We need 20,000 a year of the upper housing of an outdoor RC servo, which covers the gears and mounts the servo. Let x run from the case's middle toward the output and z from the underside. It stands on a 64 x 30 mm deck at z = 39.5, held by four 2.5 mm screws from below at x = ±28.4, y = ±11.4 that end at z = 51.3. The deck's lip, 60.6 x 26.6 mm with its corners cut 7.7 mm at 45 degrees and 1.2 mm high, centres the housing by pads 0.12 mm proud, and a 0.8 mm O-ring round the lip seals under the housing's foot. The mounting face is z = 44.4, with 6.6 mm holes on 74.4 x 19 mm. Axle bushes of 10 and 6 mm seat at z = 52.8, x = -0.15 and -14.15; the first brings 450 N. At x = 17 it holds a 17 x 4 mm bearing at z = 52.8 to 56.8, with 460 N, and seals a 10.2 mm shaft collar by a 1 mm O-ring, in a groove 8.65 mm in diameter at z = 57.5 to 58.8. A 3 mm pin, 9 mm from that axis and up to z = 52.5, must stop at 95 degrees each way from the +x direction, where it stands at mid-travel, under 5.9 N m; its gear is 26 mm across, with its top at z = 47.9. Another gear, 22.6 mm across, turns about x = -0.15 and reaches up to z = 52.3.

Seats, stops, tabs and seal bore all belong in one piece, which suits a moulding in PA6-GF30. The walls are 1.6 mm, with 0.6 degrees of draft. One core forms both bush seats and the bearing seat, so they keep their places to each other. The bearing presses on about 3.5 mm of seat length, with 460 / (17 x 3.5) = 8 MPa. Ribs 1 mm thick tie the bosses together.

The tabs are 4.3 mm thick, cored from below to avoid a heavy section and ribbed on top. Their holes open to the ends through 3.3 mm slots.

The stop pin pushes with 5.9 / 0.009 = 656 N. Each lug has a half-round cradle, which the clearance under the bearing trims to about 2 mm of the pin's width. Over 4.2 mm of height the mean pressure is 656 / (2 x 4.2) = 78 MPa. That bears a stall, not a blow at full speed.

The shaft bore is 10.4 mm, with a tapered lead-in for the O-ring. Screw pilots of 2.2 mm run 14.8 mm deep, 3 mm past the screw ends.

The part in CadQuery (millimetres):

```python
"""Gear housing."""

import math
import cadquery as cq

LENGTH, WIDTH = 64, 30
COVER_H, CASE_H, DECK_H, HOUSING_H = 5.8, 29.5, 4.2, 16.4
CASE_Z = COVER_H
DECK_Z = CASE_Z + CASE_H
HOUSING_Z = DECK_Z + DECK_H
LEDGE_Z = HOUSING_Z + HOUSING_H
CORNER_R = 0.5
SEAM = 0.2  # broken edges at the joint of deck and housing
DRAFT = 0.6
WALL, INNER_R = 1.6, 0.6
SCREW_X, SCREW_Y = 28.4, 11.4
SCREW_PLACES = [(sx * SCREW_X, sy * SCREW_Y) for sx in (-1, 1) for sy in (-1, 1)]
SCREW_HOLE, SCREW_PILOT = 2.8, 2.2
ROOM_X, ROOM_Y = LENGTH / 2 - WALL, WIDTH / 2 - WALL
ROOM_CUT, ROOM_R = 36, 3  # the corner flats lie on x + y = ROOM_CUT
LEAD_IN = 0.3
OUTPUT_X = 17
SPAN, TAB_T, TAB_Z = 82, 4.3, 44.4
TAB_HOLE, TAB_SLOT, TAB_HOLE_X, TAB_HOLE_Y, TAB_HOLE_EDGE = 6.6, 3.3, 37.2, 9.5, 0.2
TAB_RIB_L, TAB_RIB_W, TAB_RIB_H, TAB_RIB_Y = 4.9, 1, 0.9, 3.3
ROOF_H, ROOF_W, ROOF_R, ROOF_START, ROOF_SLOPE_L = 1.3, 27.4, 14.5, -29.9, 1.6
ROOF_Z = LEDGE_Z + ROOF_H
RING_D, RING_Z, BOSS_D, BOSS_Z, BOSS_MOUTH = 20.8, 58.5, 18.6, 59.3, 11
BOSS_RIBS, BOSS_RIB_W, BOSS_RIB_REACH = 6, 1.2, 13.8
ROOF_BLEND_R, ROOF_SLOPE_R = 10, 2
CEILING_Z, RECESS_R, RIB_T = ROOF_Z - WALL, 7, 1
STOP_ANGLE, LUG_END = 95, 135
LUG_GAP, LUG_CORE_D, LUG_CORE_AT = 0.4, 2.6, (13.2, 122)  # the lugs end this far above the output gear
MODULE = {1: 0.3, 2: 0.4, 3: 0.5, 4: 0.7}  # by stage, from the motor on
PINION_TEETH = {1: 12, 2: 16, 3: 12, 4: 13}
WHEEL_TEETH = {1: 78, 2: 54, 3: 44, 4: 36}
WHEEL_W = {1: 2, 2: 3.4, 3: 4, 4: 6}
PINION_W = {1: 2.6, 2: 3.9, 3: 4.4, 4: 6.4}
CENTRES = {stage: MODULE[stage] * (PINION_TEETH[stage] + WHEEL_TEETH[stage]) / 2 for stage in MODULE}
CENTRE_X = OUTPUT_X - CENTRES[4]
END_X = CENTRE_X - CENTRES[3]
CENTRE_AXLE_D = 4
END_AXLE_D = 3
COLLAR_PROUD = 0.2  # gear 1 runs on its steel collar, with the wheel clear of the bush
ROOF_BUSH = CENTRE_AXLE_D + 0.02, 10, 2.9, 0.08
END_BUSH = END_AXLE_D + 0.02, 6, 2.5, 0.05
FLANGE_T = 0.3
SEAT_LEAD_IN = 0.2
ROOF_SEAT_L = 3
ROOF_BOSS_D, END_BOSS_D = 14, 9.2
WASHER_T = 0.3
DECK_T = 2
MOTOR_Z = 33.2  # underside of the deck's floor, which hangs down into the middle case
FLOOR_Z = MOTOR_Z + DECK_T
GEAR_1_Z = FLOOR_Z + FLANGE_T + COLLAR_PROUD
CENTRE_WASHER_Z = GEAR_1_Z + WHEEL_W[1] + PINION_W[2]
GEAR_3_Z = CENTRE_WASHER_Z + WASHER_T
GEAR_TOP_Z = GEAR_3_Z + PINION_W[4] + WHEEL_W[3]
END_FLOAT = 0.2  # of each gear stack and of the output
ROOF_BUSH_Z = GEAR_TOP_Z + END_FLOAT + FLANGE_T
BEARING_D = 17
BEARING_W = 4
UPPER_SEAT_D = BEARING_D + 0.02
UPPER_Z = 52.8
SEAT_Z = UPPER_Z + END_FLOAT  # mouth of the upper bearing's seat
RELIEF_D, RELIEF_H = 15.2, 0.2  # keeps the shoulders of gear and housing off the inner rings
OUTPUT_GEAR_Z = GEAR_3_Z
SHAFT_Z = OUTPUT_GEAR_Z + WHEEL_W[4]  # top face of the output gear
STOP_PIN_D = 3
STOP_PIN_R = 9
GLAND_D, GLAND_MOUTH, GLAND_LEAD_L, GLAND_TOP_Z = 10.4, 11.1, 0.5, 58.9
CASE_SCREW_PITCH = 1.1
SLOPE = math.tan(math.radians(DRAFT))


def level(z):
    return cq.Workplane("XY", origin=(0, 0, z))


def polar(radius, degrees):
    return radius * math.cos(math.radians(degrees)), radius * math.sin(math.radians(degrees))


def rounded_blocks(z, height, length, width, radius, taper, places=((0, 0),)):
    """Drafted blocks with rounded corners that stand on z."""
    outline = cq.Sketch().push(list(places)).rect(length, width).reset().vertices().fillet(radius)
    return level(z).placeSketch(outline).extrude(height, taper=taper)


def cones(places, bottom_r, top_r, z, height):
    """Upright cones that stand on z."""
    cone = cq.Solid.makeCone(bottom_r, top_r, height)
    return level(z).pushPoints(list(places)).eachpoint(lambda loc: cone.moved(loc), True)


def room_corners(start):
    """Corners of an eight-sided room that runs from x = start to the output end, anticlockwise."""
    front = [(start, -ROOM_CUT - start), (ROOM_Y - ROOM_CUT, -ROOM_Y), (ROOM_CUT - ROOM_Y, -ROOM_Y), (ROOM_X, ROOM_X - ROOM_CUT)]
    return front + [(px, -py) for px, py in reversed(front)]


def turned(profile, x):
    """A round piece about the upright axis at x, from the (radius, z) points of its half section."""
    return cq.Workplane("XZ", origin=(x, 0, 0)).polyline(profile).close().revolve(360, (0, 0, 0), (0, 1, 0))


def stop_lugs():
    """Two cored blocks between the bearing's seat and the case's sides, each with a half-round cradle for the stop pin."""
    bottom = SHAFT_Z + LUG_GAP
    height = CEILING_Z - bottom
    side = (WIDTH - WALL) / 2
    corners = [(0, 0)] + [(side / math.tan(math.radians(angle)), side) for angle in (STOP_ANGLE, LUG_END)]
    seat_r = UPPER_SEAT_D / 2 + 0.01
    lug = (
        level(CEILING_Z).polyline(corners).close().extrude(-height, taper=DRAFT)
        .cut(cones([(0, 0)], seat_r + height * SLOPE, seat_r, bottom, height))
        .cut(cones([polar(STOP_PIN_R, STOP_ANGLE)], STOP_PIN_D / 2 + 0.05, STOP_PIN_D / 2, bottom, SEAT_Z - bottom))
        .cut(cones([polar(*LUG_CORE_AT)], LUG_CORE_D / 2 + 0.1, LUG_CORE_D / 2, bottom, height))
    )
    return lug.mirror("XZ", union=True).translate((OUTPUT_X, 0, 0))


tab_top = TAB_Z + TAB_T
under, over = (TAB_Z - HOUSING_Z) * SLOPE, (tab_top - HOUSING_Z) * SLOPE

# Skirt, tabs and upper case: three tiers whose long sides lie in one drafted plane
housing = (
    rounded_blocks(HOUSING_Z, TAB_Z - HOUSING_Z, LENGTH, WIDTH, CORNER_R, DRAFT)
    .union(rounded_blocks(TAB_Z, TAB_T, SPAN, WIDTH - 2 * under, CORNER_R, DRAFT))
    .union(rounded_blocks(tab_top, LEDGE_Z - tab_top, LENGTH - 2 * over, WIDTH - 2 * over, CORNER_R, DRAFT))
    .faces("<Z").edges().chamfer(SEAM)
)

# Under the tabs the end walls lean the other way, so that they leave the core
end_cut = (
    cq.Workplane("XZ", origin=(0, WIDTH, 0))
    .polyline([(LENGTH / 2 - 2 * under, HOUSING_Z), (SPAN / 2, HOUSING_Z), (SPAN / 2, TAB_Z), (LENGTH / 2 - under, TAB_Z)])
    .close()
    .extrude(2 * WIDTH)
)
housing = housing.cut(end_cut).cut(end_cut.mirror("YZ"))

# Open holes and ribs of the mounting tabs
tab_holes = [(sx * TAB_HOLE_X, sy * TAB_HOLE_Y) for sx in (-1, 1) for sy in (-1, 1)]
tab_slots = (
    level(tab_top)
    .rarray(SPAN, 2 * TAB_HOLE_Y, 2, 2)
    .rect(SPAN - 2 * TAB_HOLE_X, TAB_SLOT + 2 * TAB_T * SLOPE)
    .extrude(-TAB_T, taper=DRAFT)
)
housing = (
    housing
    .cut(cones(tab_holes, TAB_HOLE / 2, TAB_HOLE / 2 + TAB_T * SLOPE, TAB_Z, TAB_T))
    .cut(tab_slots)
    .cut(cones(tab_holes, TAB_HOLE / 2, TAB_HOLE / 2 + TAB_HOLE_EDGE, tab_top - TAB_HOLE_EDGE, TAB_HOLE_EDGE))
    .union(rounded_blocks(tab_top, TAB_RIB_H, LENGTH + 2 * TAB_RIB_L, TAB_RIB_W, 0.3, 3, [(0, -TAB_RIB_Y), (0, TAB_RIB_Y)]))
)

# The tabs are cored out from below
core_x = (SPAN + LENGTH) / 4 - WALL / 4
housing = housing.cut(
    rounded_blocks(TAB_Z, TAB_T / 2, (SPAN - LENGTH) / 2 - 2 * WALL, 2 * (TAB_HOLE_Y - WALL) - TAB_HOLE, 1, 2, [(-core_x, 0), (core_x, 0)])
)

# Roof panel, sloped and blended at the motor end: straight along the case, round about the output
panel_start, panel_y = ROOF_START - ROOF_SLOPE_R / 2, ROOF_W / 2
blend_x = OUTPUT_X - math.sqrt((ROOF_R + ROOF_BLEND_R) ** 2 - (panel_y + ROOF_BLEND_R) ** 2)
share = ROOF_R / (ROOF_R + ROOF_BLEND_R)
round_x, round_y = OUTPUT_X + (blend_x - OUTPUT_X) * share, (panel_y + ROOF_BLEND_R) * share
panel = (
    level(LEDGE_Z)
    .moveTo(panel_start, -panel_y)
    .lineTo(blend_x, -panel_y)
    .tangentArcPoint((round_x, -round_y), relative=False)
    .threePointArc((OUTPUT_X + ROOF_R, 0), (round_x, round_y))
    .tangentArcPoint((blend_x, panel_y), relative=False)
    .lineTo(panel_start, panel_y)
    .close()
    .extrude(ROOF_H)
)
side = (
    cq.Workplane("XZ", origin=(0, WIDTH, 0))
    .polyline([(-LENGTH / 2, LEDGE_Z - WALL), (LENGTH / 2, LEDGE_Z - WALL), (LENGTH / 2, ROOF_Z),
               (ROOF_START + ROOF_SLOPE_L, ROOF_Z), (ROOF_START, LEDGE_Z), (-LENGTH / 2, LEDGE_Z)])
    .close()
    .extrude(2 * WIDTH)
    .edges("|Y")
    .filter(lambda e: abs(e.Center().x) < LENGTH / 2 - 1)
    .fillet(ROOF_SLOPE_R)
)
housing = housing.union(panel.intersect(side))

# Stepped bearing boss and its ribs
housing = housing.union(turned([(0, ROOF_Z), (RING_D / 2 + 0.05, ROOF_Z), (RING_D / 2, RING_Z),
                                (BOSS_D / 2 + 0.05, RING_Z), (BOSS_D / 2, BOSS_Z), (0, BOSS_Z)], OUTPUT_X))
rib = (
    cq.Workplane("XZ", origin=(OUTPUT_X, BOSS_RIB_W / 2, 0))
    .polyline([(BOSS_D / 2, ROOF_Z), (BOSS_RIB_REACH, ROOF_Z), (BOSS_RIB_REACH, ROOF_Z + 0.1),
               (RING_D / 2 - 0.1, RING_Z - 0.2), (BOSS_D / 2, RING_Z - 0.2)])
    .close()
    .extrude(BOSS_RIB_W)
)
for i in range(BOSS_RIBS):
    housing = housing.union(rib.rotate((OUTPUT_X, 0, 0), (OUTPUT_X, 0, 1), i * 360 / BOSS_RIBS))

# Gear chamber
room_wire = cq.Wire.makePolygon([cq.Vector(x, y, 0) for x, y in room_corners(-ROOM_X)], close=True)
room = (
    level(HOUSING_Z)
    .placeSketch(cq.Sketch().face(room_wire).vertices().fillet(ROOM_R))
    .extrude(LEDGE_Z - WALL - HOUSING_Z, taper=DRAFT)
    .faces(">Z").edges().fillet(INNER_R)
)
start, width = ROOF_START + ROOF_SLOPE_L + WALL, ROOF_W - 2 * WALL
recess = (
    level(LEDGE_Z - WALL)
    .moveTo(start + RECESS_R, -width / 2)
    .lineTo(OUTPUT_X, -width / 2)
    .threePointArc((OUTPUT_X + width / 2, 0), (OUTPUT_X, width / 2))
    .lineTo(start + RECESS_R, width / 2)
    .tangentArcPoint((start, width / 2 - RECESS_R), relative=False)
    .lineTo(start, RECESS_R - width / 2)
    .tangentArcPoint((start + RECESS_R, -width / 2), relative=False)
    .close()
    .extrude(ROOF_H)
    .faces(">Z").edges().fillet(INNER_R)
)
housing = housing.cut(room).cut(recess)

# Bosses of the bushes and the bearing, tied by ribs
rib_z = ROOF_BUSH_Z + LEAD_IN
for x in (CENTRE_X, END_X):
    housing = housing.union(
        cq.Workplane("XY", origin=(x, 0, rib_z)).box(RIB_T, ROOF_W - WALL, CEILING_Z - rib_z, centered=(True, True, False))
    )
housing = housing.union(
    cq.Workplane("XY", origin=(END_X, 0, rib_z)).box(OUTPUT_X - END_X, RIB_T, CEILING_Z - rib_z, centered=(False, True, False))
)
for x, diameter, bottom in ((CENTRE_X, ROOF_BOSS_D, ROOF_BUSH_Z), (END_X, END_BOSS_D, ROOF_BUSH_Z), (OUTPUT_X, RING_D, SEAT_Z)):
    housing = housing.union(level(bottom).center(x, 0).circle(diameter / 2).extrude(CEILING_Z - bottom))

# Seats of bushes and bearing, and the bore of the shaft seal with its lead-in
for x, size in ((CENTRE_X, ROOF_BUSH), (END_X, END_BUSH)):
    r = size[1] / 2
    housing = housing.cut(turned([(0, ROOF_BUSH_Z), (r + SEAT_LEAD_IN, ROOF_BUSH_Z), (r, ROOF_BUSH_Z + SEAT_LEAD_IN),
                                  (r, ROOF_BUSH_Z + ROOF_SEAT_L), (0, ROOF_BUSH_Z + ROOF_SEAT_L)], x))
r, shoulder = UPPER_SEAT_D / 2, SEAT_Z + BEARING_W
relief = shoulder + RELIEF_H
housing = housing.cut(turned([(0, SEAT_Z), (r + LEAD_IN, SEAT_Z), (r, SEAT_Z + LEAD_IN), (r, shoulder), (RELIEF_D / 2, shoulder), (RELIEF_D / 2, relief),
                              (GLAND_MOUTH / 2, relief), (GLAND_D / 2, relief + GLAND_LEAD_L), (GLAND_D / 2, GLAND_TOP_Z),
                              (BOSS_MOUTH / 2, GLAND_TOP_Z), (BOSS_MOUTH / 2, BOSS_Z), (0, BOSS_Z)], OUTPUT_X))

# Lugs that the stop pin meets just beyond the travel
housing = housing.union(stop_lugs())

# Pilot holes of the case screws
depth = HOUSING_H - WALL
housing = (
    housing
    .cut(cones(SCREW_PLACES, SCREW_PILOT / 2, SCREW_PILOT / 2 - depth * SLOPE, HOUSING_Z, depth))
    .cut(cones(SCREW_PLACES, SCREW_HOLE / 2, SCREW_PILOT / 2 - 0.1, HOUSING_Z, CASE_SCREW_PITCH))
)

result = housing
```
